- Holds one folding rotor arm of a drone between the hub's two decks; 180 a year.
- Datum: the arm's pin axis, x outward, z up.
- Decks touch it at z = -21 and z = 34. M3 screws at y = ±21: x = -26 and 4 below, x = -26 and -12 above.
- The arm's root is 35.6 mm wide and turns on a 6 mm pin that spans 48 mm. It folds down through 90°.
- In flight the arm must rest on a stop at x = -7, just under the upper deck. The worst thrust is 51 N, 410 mm out.
- A hand latch pivots on an M4 screw at x = -18 on top.
- The motor's cables pass inward through the middle.
- The lower deck ends at x = 10; in its middle a slot 36.2 mm wide, in which the arm folds, cuts it back to x = -4.1. Used outdoors.

Thrust gives 51 × 0.41 = 21 N m. A stop 31 mm above the pin therefore takes 680 N, and it must not wear or creep. I mill the bracket from solid 6061-T6 and anodise it.

It is a frame with two 6 mm cheeks, 36 mm apart, which leaves the arm 0.2 mm a side. The upper web is 6 mm thick: its end face is the stop, at about 3 MPa, and it holds the latch's M4 thread. The lower web only ties the cheeks and is 2 mm.

The opening between the webs lets the cables through. Its 6.5 mm corners let a 12 mm cutter pass. Windows of 20 × 34 mm in the cheeks and two 12 mm holes in the upper web save weight away from the screws. The M3 threads are 7.5 mm deep, and their drilled holes end 1.5 mm short of the windows.

The model, in OpenSCAD:

```openscad
// Root bracket.

$fn = 96;

HUB_H = 55;
FOLD_UP = 21;
// root bracket about the pin
ROOT_W = 48;
ROOT_GAP = 36;
ROOT_IN = -30;
ROOT_OUT = 10;
ROOT_LOW = -FOLD_UP;
ROOT_TOP = HUB_H - FOLD_UP;
ROOT_SIDE = [[ROOT_IN, ROOT_LOW], [ROOT_OUT, ROOT_LOW], [ROOT_OUT, 6], [-4, ROOT_TOP], [ROOT_IN, ROOT_TOP]];
ROOT_WEBS = [2, 6];
ROOT_CORNER = 6.5;
ROOT_WINDOW = [[-26.5, -6.5], [-10.5, 23.5]];  // x span, z span
ROOT_HOLES = [[-19, -11], [-19, 11]];
ROOT_HOLE_D = 12;
ROOT_SCREW_Y = 21;
ROOT_SCREWS_LOW = [-26, 4];
ROOT_SCREWS_TOP = [-26, -12];
ROOT_TAP = [7.5, 9];  // depth of thread, depth of pilot
STOP_X = -7;  // the face that thrust presses the arm against
PIN_D = 6;
LATCH_X = -18;
SIDES = [-1, 1];
eps = 0.01;

low = ROOT_LOW + ROOT_WEBS[0];
high = ROOT_TOP - ROOT_WEBS[1];

module rounded_rect(xs, ys, r) {
    translate([xs[0] + r, ys[0] + r])
        offset(r = r)
            square([xs[1] - xs[0] - 2 * r, ys[1] - ys[0] - 2 * r]);
}

// screw hole that runs up from z = 0
module tap_hole() {
    translate([0, 0, -eps]) {
        cylinder(d = 3, h = ROOT_TAP[0] + eps);
        cylinder(d = 2.5, h = ROOT_TAP[1] + eps);
    }
}

difference() {
    rotate([90, 0, 0])
        linear_extrude(ROOT_W, center = true)
            polygon(ROOT_SIDE);

    // gap between the cheeks, with a web below and above
    translate([ROOT_IN - eps, 0, 0])
        rotate([90, 0, 90])
            linear_extrude(ROOT_OUT - ROOT_IN + 2 * eps)
                rounded_rect([-ROOT_GAP / 2, ROOT_GAP / 2], [low, high], ROOT_CORNER);

    // room for the arm
    translate([STOP_X, -ROOT_GAP / 2, ROOT_LOW - eps])
        cube([ROOT_OUT - STOP_X + eps, ROOT_GAP, ROOT_TOP - ROOT_LOW + 2 * eps]);

    // pin
    rotate([90, 0, 0])
        cylinder(d = PIN_D, h = 2 * ROOT_W, center = true);

    // windows in the cheeks
    rotate([90, 0, 0])
        linear_extrude(2 * ROOT_W, center = true)
            rounded_rect(ROOT_WINDOW[0], ROOT_WINDOW[1], ROOT_CORNER);

    // holes in the top web
    for (at = ROOT_HOLES)
        translate(at)
            cylinder(d = ROOT_HOLE_D, h = ROOT_TOP + eps);

    // screws
    for (s = SIDES) {
        for (x = ROOT_SCREWS_LOW)
            translate([x, s * ROOT_SCREW_Y, ROOT_LOW])
                tap_hole();
        for (x = ROOT_SCREWS_TOP)
            translate([x, s * ROOT_SCREW_Y, ROOT_TOP])
                mirror([0, 0, 1])
                    tap_hole();
    }

    // latch
    translate([LATCH_X, 0, high - eps])
        cylinder(d = 4, h = ROOT_TOP - high + 2 * eps);
}
```
